Please design the piece that ties a light gravity rail to the end of a steel track bed. The rail is six steel rods of 2.5 mm, tack welded; with its covers it weighs under 0.2 kg, and it has a second support higher up.

Heights are from the table, widths from the track's middle. Rod centres: ±4.25 at 18.85, ±8.95 at 22.6, ±4.25 at 26.35. Covers 14.6 wide and 3.8 high run through between them with their undersides at 20.1. A 5 mm boss hangs 2.2 mm below each.

The bed's end face is flat, with two M4 threads at ±5, height 8. The table is at 0, so stay clear of it. It is a dry indoor machine. Twenty a year.

This piece sets where the rods meet the channel, so it has to place all six at once. A flat plate does that, with a gauge strip between the rods while they are tacked: S235, 2 mm thick, cut by laser in one pass, with nothing to bend.

The upper part is a collar with six seats of 2.6 mm, open to the inside, so each rod drops in. The seats alone don't keep the rods out, and the lower two are open toward each other as well: a lower rod that slid in by 0.5 mm would touch the boss. So the rods are tacked round a gauge strip 15.4 mm wide and 5 mm high, with a tongue 6 mm wide and 2 mm deep between the lower rods. It leaves each rod no more than 0.1 mm of play. About 1.5 mm of web remains outside each seat. The window passes the cover, and a slot between the lower rods reaches 2.55 mm under the running face, which clears the boss by 0.35 mm.

Below the collar a 20 mm wide tab runs down the bed's end to 2.1 mm above the table. Two 4.5 mm holes take the M4 screws well below the channel, where the bed is solid.

The part in FreeCAD (millimetres):

```python
"""Entry rail foot. The first rib, which is screwed to the bed's end.

Its origin is on the bed's end face, in the track's middle, at the height of the covers' undersides: 20.1 above the table.
x points away from the bed, and z up.
"""

import FreeCAD as App
import Part
from FreeCAD import Vector

RIGHT = Vector(1, 0, 0)
SIDES = (-1, 1)
M4_CLEAR = 4.5
COVER_W = 14.6
COVER_H = 3.8
FLOOR_H = 20
GROOVE_W = 6
SEAM_GAP = 0.1
ENTRY_ROD = 2.5
ENTRY_WIDE = COVER_W + 0.8
ENTRY_HIGH = COVER_H + 1.2  # a cover needs 4.8 in the lower bend
ENTRY_FLOOR = FLOOR_H + 0.1
ENTRY_RODS = {"floor": ((GROOVE_W + ENTRY_ROD) / 2, -ENTRY_ROD / 2), "side": ((ENTRY_WIDE + ENTRY_ROD) / 2, ENTRY_HIGH / 2),
              "top": ((GROOVE_W + ENTRY_ROD) / 2, ENTRY_HIGH + ENTRY_ROD / 2)}
RIB_WEB = 1.5
WINDOW_R = 3.5
ENTRY_FOOT_T = 2
ENTRY_SCREWS = [(y, 8 - ENTRY_FLOOR) for y in (-5, 5)]


def slot(y, z, r, t):
    """A plate across x with round ends, whose centres are at -y and y."""
    a, b = Vector(0, -y, z - r), Vector(0, y, z - r)
    c, d = Vector(0, y, z + r), Vector(0, -y, z + r)
    wire = Part.Wire([
        Part.LineSegment(a, b).toShape(),
        Part.Arc(b, Vector(0, y + r, z), c).toShape(),
        Part.LineSegment(c, d).toShape(),
        Part.Arc(d, Vector(0, -y - r, z), a).toShape(),
    ])
    return Part.Face(wire).extrude(RIGHT * t)


def rounded_plate(ys, zs, r, t):
    """A plate across x between these limits, with round corners."""
    box = Part.makeBox(t, ys[1] - ys[0], zs[1] - zs[0], Vector(0, ys[0], zs[0]))
    corners = [e for e in box.Edges if e.BoundBox.YLength < 0.01 and e.BoundBox.ZLength < 0.01]
    return box.makeFillet(r, corners)


def rib(t, lug):
    """A collar across x with a seat for each rod, round a window for the cover and its boss; lug: the (y, z) limits of a plate on it."""
    (side, middle), (gauge, low), (_, top) = (ENTRY_RODS[kind] for kind in ("side", "floor", "top"))
    rim = ENTRY_ROD + 2 * RIB_WEB
    end_r = (top - low + rim) / 2
    seat_r = (ENTRY_ROD + SEAM_GAP) / 2
    body = slot(side + rim / 2 - end_r, middle, end_r, t)
    body = body.fuse(rounded_plate(*lug, RIB_WEB, t)).removeSplitter()
    body = body.cut(rounded_plate((-side, side), (low, top), WINDOW_R, t))
    for y, z in (ENTRY_RODS["side"], ENTRY_RODS["top"]):
        for s in SIDES:
            centre = Vector(0, s * y, z)
            seat = Part.makeCylinder(seat_r, t, centre, RIGHT)
            seat.rotate(centre, RIGHT, s * 120)  # the cylinder's seam lies in the open window
            body = body.cut(seat)
    # the two floor seats run into each other
    return body.cut(slot(gauge, low, seat_r, t))


foot = rib(ENTRY_FOOT_T, ((-10, 10), (2 - FLOOR_H, 1)))
for y, z in ENTRY_SCREWS:
    foot = foot.cut(Part.makeCylinder(M4_CLEAR / 2, ENTRY_FOOT_T + 2, Vector(-1, y, z), RIGHT))

result = foot.removeSplitter()
Part.show(result)
```
